Under the front of a rover's deck, users mount their own forward-looking sensors: two boards with M2.5 holes at 24 x 14 mm and one camera board with M2 holes at 21 x 12.5 mm, some 50 g each. The support hangs from two M3 studs that point down from the deck's flat underside, 86 mm apart. The deck's front edge is 24.8 mm ahead of the studs. Behind the support stand the computer's network and USB ports, within 27 mm of the centre line and with their tops 28.2 mm below the deck; straight plugs must reach them from the front. The rover's cover lies 46.7 mm below the deck. Dry use, 2,000 a year.

For 0.15 kg of sensors, one piece of 2 mm 5052 with two bent tabs is enough, cut by laser and folded without special tools.

The face hangs 18.8 mm ahead of the studs, so the deck's edge overhangs it by 6 mm and takes a bump first. It is 120.9 mm wide and 31.6 high, from 4 to 35.6 mm below the deck, which puts the two M2.5 patterns side by side, 35 mm either side of the middle, with the camera's M2 holes between them. An opening for the camera board's parts runs out through the top edge. Each side also has a 10.5 mm hole crossed by a slot.

The plugs decide the lower edge. I notch it up to 27.4 mm below the deck, 56 mm wide at the top and 64 at the bottom, so they pass underneath. That leaves about 2 mm of metal below the nearest sensor holes, acceptable for such light boards. The outer corners are cut off at 9 mm.

CAD program (CadQuery, mm):

```python
"""Sensor plate, drawn with its face in XY: x across the rover, y up from the deck's underside, z rearward from the front of the face.

TAB_X and SENSOR_X are measured rearward from the rover's middle axle, DECK_Z (the top of the 2 mm deck) and PORTS_Z up from the ground.
"""

from math import radians, tan
import cadquery as cq

SHEET, BEND_R = 2, 2
M2_CLEAR = 2.4
M25_CLEAR = 2.9
M3_CLEAR = 3.4


def setback(angle):
    """From the sharp outer corner of a bend to where its radius begins."""
    return (BEND_R + SHEET) * tan(radians(angle / 2))


DECK_Z = 132.4
WIDE_ROW_Y = 43
TAB_X, SENSOR_X, SENSOR_WIDE, SENSOR_HIGH = -60.7, -79.5, 120.9, 35.6
PORTS_Y, PORTS_Z = 28, 103  # straight network and USB plugs pass under the sensor plate


def either(points):
    """A half outline, closed by its mirror image in the second axis."""
    return [*points, *[(-a, b) for a, b in reversed(points) if a]]


half, low, high, tab = SENSOR_WIDE / 2, -SENSOR_HIGH, -setback(90), TAB_X - SENSOR_X - setback(90)
middle, ports = -17, PORTS_Z - DECK_Z + SHEET
plate = (
    cq.Workplane("XY")
    .polyline(either([(4, middle - 6), (7.5, middle), (12.5, middle), (12.5, middle + 6), (7, middle + 6), (7, high),
                      (half - 9, high), (half, high - 9), (half, low + 9), (half - 9, low), (PORTS_Y + 4, low), (PORTS_Y, ports)]))
    .close()
    .extrude(SHEET)
)
for side in (1, -1):
    plate = (
        plate
        .pushPoints([(side * 42, middle)]).circle(5.25).cutThruAll()
        .pushPoints([(side * 42, middle)]).slot2D(21.5, 4.5).cutThruAll()
        .pushPoints([(side * 35 + dx, middle + dy) for dx in (-12, 12) for dy in (-7, 7)])
        .circle(M25_CLEAR / 2).cutThruAll()
        .pushPoints([(side * 10.5, middle - 3.25), (side * 10.5, middle + 9.25)])
        .circle(M2_CLEAR / 2).cutThruAll()
    )

pivot = SHEET + BEND_R
for x in (-WIDE_ROW_Y, WIDE_ROW_Y):
    bend = (
        cq.Workplane("XZ", origin=(x, high, 0))
        .rect(10, SHEET, centered=(True, False))
        .revolve(90, (0, pivot, 0), (1, pivot, 0))
    )
    flange = (
        cq.Workplane("XZ", origin=(x, 0, pivot))
        .moveTo(-5, 0)
        .lineTo(5, 0)
        .lineTo(5, tab)
        .threePointArc((0, tab + 5), (-5, tab))
        .close()
        .moveTo(0, tab)
        .circle(M3_CLEAR / 2)
        .extrude(SHEET)
    )
    plate = plate.union(bend).union(flange)

result = plate
```
